Eighteen of these line the tube places of a centrifuge rotor; we need 72,000 a year.
- Tube: body 10.8 mm, rim 13 x 1.2 mm, up to 39 mm long below the rim. It hangs by its rim and slides in and out by hand.
- Rotor shell: a 12.5 mm bore, tilted 45°, with a 118° countersink 15 mm across at its mouth. The bore surrounds the first 8 mm of the part and backs its outer side for about 21 mm.
- Neighbouring mouths are 16.1 mm apart, centre to centre.
- At 14,000 rpm a full tube with its sleeve, about 6 g at 60 mm radius, pulls outward with 770 N. Every gram counts, since the shell carries it.
- Neutral detergent, and the autoclave at 121 °C.

Of the 770 N outward pull, 770 x cos 45° = 544 N acts along the sleeve. A 14.6 mm flange takes it, with an underside sloped 31° to match the countersink. The seat covers 45 mm² seen along the axis, so it bears 12 MPa. The other 544 N presses the 12.4 mm body against the side of its bore.

The wall is 0.7 mm thick and the sleeve weighs about 3 g. Twice the wall would add some 3 g, and with it 0.003 x 0.06 x 1,466² = 390 N at each of the 18 places.

The 11.0 mm bore gives the tube 0.1 mm all round. It is 40 mm deep, so the longest tube hangs by its rim and doesn't touch the bottom. The mouth is rounded 0.5 mm to lead the tube in, and the bottom 5 mm, which leaves no sharp corner to wash.

A thin cup in such numbers is cold-formed from soft 6061, without the waste of boring it out. Heat treatment to T6 and anodising follow.

The part in OpenSCAD (millimetres):

```openscad
// Sleeve.

$fn = 96;

SLEEVE_BORE = 11;  // for 1.5 and 2 mL tubes
SLEEVE_T = 0.7;
SLEEVE_DEPTH = 40;
SLEEVE_FLANGE = 14.6;
SEAT_SLOPE = 31;
SLEEVE_R = SLEEVE_BORE / 2 + SLEEVE_T;
BOTTOM_FILLET = 5;  // inside; the outside is larger by the wall
MOUTH_FILLET = 0.5;

// Points of an arc about centre c, from angle a to angle b
function arc(c, r, a, b, steps = $fn / 4) =
    [for (i = [0:steps]) let (t = a + (b - a) * i / steps) c + r * [cos(t), sin(t)]];

bottom_centre = [SLEEVE_BORE / 2 - BOTTOM_FILLET, -SLEEVE_DEPTH + BOTTOM_FILLET];
mouth_centre = [SLEEVE_BORE / 2 + MOUTH_FILLET, -MOUTH_FILLET];

SLEEVE = concat(
    [[0, -SLEEVE_DEPTH]],
    arc(bottom_centre, BOTTOM_FILLET, -90, 0),
    arc(mouth_centre, MOUTH_FILLET, 180, 90),
    [
        [SLEEVE_FLANGE / 2, 0],
        [SLEEVE_FLANGE / 2, -SLEEVE_T],
        [SLEEVE_R, -SLEEVE_T - (SLEEVE_FLANGE / 2 - SLEEVE_R) * tan(SEAT_SLOPE)]
    ],
    arc(bottom_centre, BOTTOM_FILLET + SLEEVE_T, 0, -90),
    [[0, -SLEEVE_DEPTH - SLEEVE_T]]
);

rotate_extrude()
    polygon(SLEEVE);
```
